The user changes the cell of our 72 g drone through this door, by hand and often. Datum: ground and aircraft's centre, tail at +y; mm.

The hull's underside is open up to y 32.2: over its full width of 25 from y -20.6, and inside x ±10.1 from y -26.1. That front edge slopes on to y -26.9 at z 1.6, and the door lies against it when open by 125°. Its side walls end at z 2.7. Slots for a hinge, 2.2 wide and open at the top, lie at y -23.8, z 3.0, from x ±10.1 to ±11.3. The cell tray goes in after the door, and its feet close the slots at z 4.2, which keeps the hinge in. Behind the opening the floor runs from z 1.6 to 2.7, with a fingernail notch 5 wide and 1 deep.

The cell, 20 x 37 and 13 g, rests on the door at z 2.7, centred at y 8.8, and a foam pushes it down with about 1.2 N. Up to z 5.7 there is room beside it, from x ±10.5 to ±11.7 between y -19.3 and 26.6, and inside x ±10 from there to the hinge. Behind it, from y 27.5, there is room 10 wide up to z 12.7.

It must swing open by 125°, and stay shut in a 1 m fall. 200,000 a year.

The door needs a hinge, stiffness and a springy latch without extra pieces. Moulded ABS gives all three.

The plate is 1.4 mm thick, from z 1.3 to 2.7, so it stays off the ground and closes against the hull's walls. Two 2 mm pins turn in the 2.2 mm slots. Upstands 1 mm thick use the narrow room beside the cell; they rise up to 2.8 mm above the plate and stiffen it along its length. Their lead-ins guide the cell.

The latch is a hairpin of two 1 mm legs, up to z 10.2. Folding the spring upward gives it length where there is height but little depth. Its barb reaches 0.65 mm over the hull's floor, on both sides of the nail's notch, with a square face, so a push from the cell doesn't cam it open. A nail in the notch pushes it free; I estimate about 3.3 N, to be tested with the fall.

The hairpin's sides lean 3°, so that a blade of the mould can form its inside without a slide. Rows of slots vent the bay.

The part in FreeCAD (millimetres):

```python
"""Battery door."""

import math
import FreeCAD as App
import Part
from FreeCAD import Vector

SIZE = 130
FINE = 0.6
FIT = 0.2
SHUT = 3  # the least lean of an edge along which a mould's halves slide shut
FLOOR = 2.7
VENT_W = 1.1
BAY_HALF = 10.5
HINGE_Y, HINGE_Z, HINGE_R, HINGE_PIN_D, HINGE_PIN_END = -23.8, 3, 1.7, 2, 11.1
KNUCKLE_X = 10.1
DOOR_HALF = 12.3
DOOR_SHOULDER = -19.8
DOOR_END = 32
DOOR_Z = 1.3
MOUTH_END = DOOR_END + FIT
FLANGE_X, FLANGE_T, FLANGE_TOP, FLANGE_END = BAY_HALF, 1, 5.5, 26  # upstands that stiffen the door, outside the cell's bay
DOOR_VENT_X, DOOR_VENT_Y, DOOR_VENTS, DOOR_VENT_PITCH = (2.3, 9), -10.7, 12, 2.5
DENT_Y, DENT_L, DENT_W, DENT_DEPTH, DIMPLE_Y = 23.5, 17, 8, 0.45, 5.5
HOOK_Y = 29.5
HOOK_Z = 8.7
HOOK_W = 9
HOOK_T = 1
HOOK_GAP = 1
HOOK_BARB = 0.65
CELL_Y = 8.8
CELL_ROOM = 38
HALF = SIZE / 2


def slope(angle):
    return math.tan(math.radians(angle))


def pair(x, y):
    """A place on each side of the hull."""
    return [(-x, y), (x, y)]


def polygon(points):
    """A closed wire through those points."""
    return Part.makePolygon(points + points[:1])


def block(x0, x1, y0, y1, root, tip, draft=FINE):
    """A rib or pocket of that plan at height root, drawn in toward height tip."""
    d = abs(tip - root) * slope(draft)
    wires = []
    for z, i in ((root, 0), (tip, d)):
        wires.append(polygon([Vector(x0 + i, y0 + i, z), Vector(x1 - i, y0 + i, z),
                              Vector(x1 - i, y1 - i, z), Vector(x0 + i, y1 - i, z)]))
    return Part.makeLoft(wires, True, True)


def peg(d, root, tip, y, draft=FINE):
    """A boss or bore along z, d across at height root and drawn in toward tip."""
    r0 = d / 2
    r1 = r0 - (tip - root) * slope(draft)
    return Part.makeCone(r0, r1, tip - root, Vector(0, y, root))


def prism(points, way):
    """A profile drawn out along a vector."""
    return Part.Face(polygon(points)).extrude(way)


def tapered(plan, z0, z1, draft):
    """A counterclockwise plan drawn up from z0 to z1, its sides leaning in."""
    d = (z1 - z0) * slope(draft)
    low = [Vector(x, y, z0) for x, y in plan]
    high = []
    for i, b in enumerate(low):
        u = (b - low[i - 1]).normalize()
        v = (low(i) if False else low[(i + 1) % len(low)] - b).normalize()
        m, n = Vector(-u.y, u.x, 0), Vector(-v.y, v.x, 0)
        high.append(b + (m + n) * (d / (1 + m.dot(n))) + Vector(0, 0, z1 - z0))
    faces = [Part.Face(polygon(low)), Part.Face(polygon(high))]
    for i in range(len(low)):
        faces.append(Part.Face(polygon([low[i - 1], low[i], high[i], high[i - 1]])))
    return Part.makeSolid(Part.makeShell(faces))


def slot(length, x, y):
    """A vent through the door, with round ends."""
    r = VENT_W / 2
    h = length / 2 - r
    a, b = Vector(x - h, y - r, DOOR_Z), Vector(x + h, y - r, DOOR_Z)
    c, d = Vector(x + h, y + r, DOOR_Z), Vector(x - h, y + r, DOOR_Z)
    wire = Part.Wire([
        Part.LineSegment(a, b).toShape(),
        Part.Arc(b, Vector(x + h + r, y, DOOR_Z), c).toShape(),
        Part.LineSegment(c, d).toShape(),
        Part.Arc(d, Vector(x - h - r, y, DOOR_Z), a).toShape(),
    ])
    return Part.Face(wire).extrude(Vector(0, 0, FLOOR - DOOR_Z))


HOOK_CATCH, HOOK_TIP = FLOOR + FIT, MOUTH_END + HOOK_BARB  # the barb lies square over the hull's floor
HOOK_ROOT = HOOK_Y - HOOK_GAP / 2 - 0.15  # the rear face of the fixed leg, at the door


def hook_plan():
    return block(-HOOK_W / 2, HOOK_W / 2, 0, HALF, DOOR_Z, HOOK_Z + 2, SHUT)


def hook():
    """A hairpin that rises from the door and comes down to a tab at its rear edge, with a barb behind."""
    inner, outer, tab = HOOK_GAP / 2, HOOK_GAP / 2 + HOOK_T, DOOR_END - HOOK_T
    ramp_top = HOOK_CATCH + 3
    ramp_y = DOOR_END + (HOOK_Y + outer - DOOR_END) * (ramp_top - HOOK_CATCH) / (HOOK_Z - HOOK_CATCH)

    def at(y, z):
        return Vector(-HOOK_W, y, z)

    fixed_leg = [at(HOOK_Y - inner, HOOK_Z), at(HOOK_ROOT, FLOOR), at(HOOK_ROOT - HOOK_T - 0.1, FLOOR), at(HOOK_Y - outer, HOOK_Z)]
    free_leg = [at(HOOK_Y + outer, HOOK_Z), at(ramp_y, ramp_top), at(HOOK_TIP, HOOK_CATCH + 0.3), at(HOOK_TIP, HOOK_CATCH), at(DOOR_END, HOOK_CATCH),
                at(DOOR_END, DOOR_Z), at(tab, DOOR_Z), at(tab, HOOK_CATCH), at(HOOK_Y + inner, HOOK_Z)]
    over = Part.Arc(fixed_leg[-1], at(HOOK_Y, HOOK_Z + outer), free_leg[0]).toShape()
    under = Part.Arc(free_leg[-1], at(HOOK_Y, HOOK_Z + inner), fixed_leg[0]).toShape()
    wire = Part.Wire(Part.makePolygon(fixed_leg).Edges + [over] + Part.makePolygon(free_leg).Edges + [under])
    latch = Part.Face(wire).extrude(Vector(2 * HOOK_W, 0, 0))
    return latch.common(hook_plan())


def door_flange():
    """An upstand beside the cell, which steps in past the knuckle to reach the hinge."""
    near, far, step = KNUCKLE_X - FIT - 0.1, FLANGE_X + FLANGE_T, DOOR_SHOULDER + 0.5
    plan = [(near - 1.4, HINGE_Y), (near, HINGE_Y), (near, step), (far, step + 1.5), (far, FLANGE_END), (FLANGE_X, FLANGE_END), (FLANGE_X, step + 5), (near - 1.4, step + 1)]
    side = [(HINGE_Y, FLOOR), (FLANGE_END, FLOOR), (FLANGE_END, FLOOR + 1), (0, FLANGE_TOP), (DOOR_SHOULDER - 1.5, FLANGE_TOP), (HINGE_Y, HINGE_Z + HINGE_R - 0.1)]
    flange = tapered(plan, FLOOR, FLANGE_TOP, FINE)
    flange = flange.common(prism([Vector(0, y, z) for y, z in side], Vector(HALF, 0, 0)))
    # lead-in beside the cell
    lead_in = [(FLANGE_X - 0.2, FLANGE_TOP - 1.5), (FLANGE_X + 0.4, FLANGE_TOP + 0.2), (FLANGE_X - 0.2, FLANGE_TOP + 0.2)]
    length = FLANGE_END + CELL_ROOM / 2 - CELL_Y + 1
    return flange.cut(prism([Vector(x, FLANGE_END, z) for x, z in lead_in], Vector(0, -length, 0)))


def make_battery_door():
    tongue = KNUCKLE_X - FIT
    barrel_end = HINGE_Y + math.sqrt(HINGE_R**2 - (HINGE_Z - FLOOR)**2)
    bottom, top = Vector(-tongue, HINGE_Y, DOOR_Z), Vector(-tongue, barrel_end, FLOOR)
    barrel = Part.Arc(bottom, Vector(-tongue, HINGE_Y - HINGE_R, HINGE_Z), top).toShape()
    web = Part.makePolygon([top, Vector(-tongue, DOOR_SHOULDER, FLOOR), Vector(-tongue, DOOR_SHOULDER, DOOR_Z), bottom])
    hinge = Part.Face(Part.Wire([barrel] + web.Edges)).extrude(Vector(2 * tongue, 0, 0))
    plate = Part.makeBox(2 * DOOR_HALF, DOOR_END - DOOR_SHOULDER, FLOOR - DOOR_Z, Vector(-DOOR_HALF, DOOR_SHOULDER, DOOR_Z))
    plate = plate.makeFillet(0.6, [e for e in plate.Edges if e.BoundBox.ZLength > 1])
    # hinge pins
    pins = Part.makeCylinder(HINGE_PIN_D / 2, 2 * HINGE_PIN_END, Vector(-HINGE_PIN_END, HINGE_Y, HINGE_Z), Vector(1, 0, 0))
    pins = pins.makeChamfer(0.15, [e for e in pins.Edges if isinstance(e.Curve, Part.Circle)])
    flange = door_flange()
    door = plate.multiFuse([hinge, pins, flange, flange.mirror(Vector(0, 0, 0), Vector(1, 0, 0))]).removeSplitter()
    # two rows of vents, the first two of each shorter
    x0, x1 = DOOR_VENT_X
    vents = []
    for k in range(DOOR_VENTS):
        for x, y in pair((x0 + x1) / 2, DOOR_VENT_Y + k * DOOR_VENT_PITCH):
            vents.append(slot(x1 - x0, x, y))
    for k in (1.7, 2.7):
        for x, y in pair((x0 + x1 - 1.7) / 2, DOOR_VENT_Y - k * DOOR_VENT_PITCH):
            vents.append(slot(x1 - x0 - 1.7, x, y))
    door = door.cut(vents)
    door = door.cut(finger_dent())
    door = door.cut(peg(1.8, DOOR_Z, DOOR_Z + 0.25, DIMPLE_Y, 30))
    # the latch stands in a notch of the rear edge
    door = door.cut(Part.makeBox(HOOK_W + 1, HALF - HOOK_ROOT, FLOOR - DOOR_Z, Vector(-HOOK_W / 2 - 0.5, HOOK_ROOT, DOOR_Z)))
    return door.fuse(hook()).removeSplitter()


def finger_dent():
    r = (DENT_W**2 / 4 + DENT_DEPTH**2) / (2 * DENT_DEPTH)
    centre = Vector(0, DENT_Y, DOOR_Z + DENT_DEPTH - r)
    half_length = r * DENT_L / DENT_W
    arc = Part.Ellipse(centre, half_length, r).toShape(0, math.pi)
    axis = Part.LineSegment(centre - Vector(half_length, 0, 0), centre + Vector(half_length, 0, 0)).toShape()
    return Part.Face(Part.Wire([arc, axis])).revolve(centre, Vector(1, 0, 0), 180)


result = make_battery_door()
Part.show(result)
```
